- Keeps a lid actuator's rod eye at its distance from the swinging arm that it drives, so that the actuator runs straight.
- It sits on a shoulder bolt, 7.95 mm in diameter and 40 mm long under the head. A washer and nut are tightened against the shoulder's end.
- From the head, the shoulder takes the arm (10 mm thick), this part and the rod eye (9 mm thick). In all, 0.4 mm must stay free so that the eye can turn.
- The arm is 15 mm wide round the bolt; the eye is 16 mm across.
- The actuator pulls and pushes across the bolt with 200 N, 400 N if the lid is forced. The bolt carries that.
- Damp air under the roof.
- 100 a year.

The bolt's shoulder settles the length: 40 − 10 − 9 − 0.4 = 20.6 mm. A washer on the shoulder's end takes the nut's clamping, so this part only locates and is never squeezed.

That makes light 6061 bar enough. It is turned, drilled and parted off in one chucking, then anodised against damp. The 8.2 mm bore slides over the 7.95 mm bolt with 0.25 mm of play.

An outside diameter of 12 mm leaves a 1.9 mm wall, with end faces that bear squarely on the arm and the eye yet stay inside both outlines. The outer edge at one end has a 0.5 mm chamfer.

The part in CadQuery (millimetres):

```python
"""Spacer."""

import cadquery as cq

END_PLAY, LEAD_IN = 0.2, 0.5  # the play is on each side of the rod eye
NECK_T = 10
ROD_EYE_W = 9
CRANK_BOLT = 40
SPACER_D = 12
SPACER_BORE = 8.2
SPACER_L = CRANK_BOLT - NECK_T - ROD_EYE_W - 2 * END_PLAY

spacer = (
    cq.Workplane("XY")
    .circle(SPACER_D / 2)
    .extrude(SPACER_L)
    .faces(">Z")
    .edges()
    .chamfer(LEAD_IN)
    .faces(">Z")
    .workplane(origin=(0, 0, 0))
    .hole(SPACER_BORE)
)

result = spacer
```
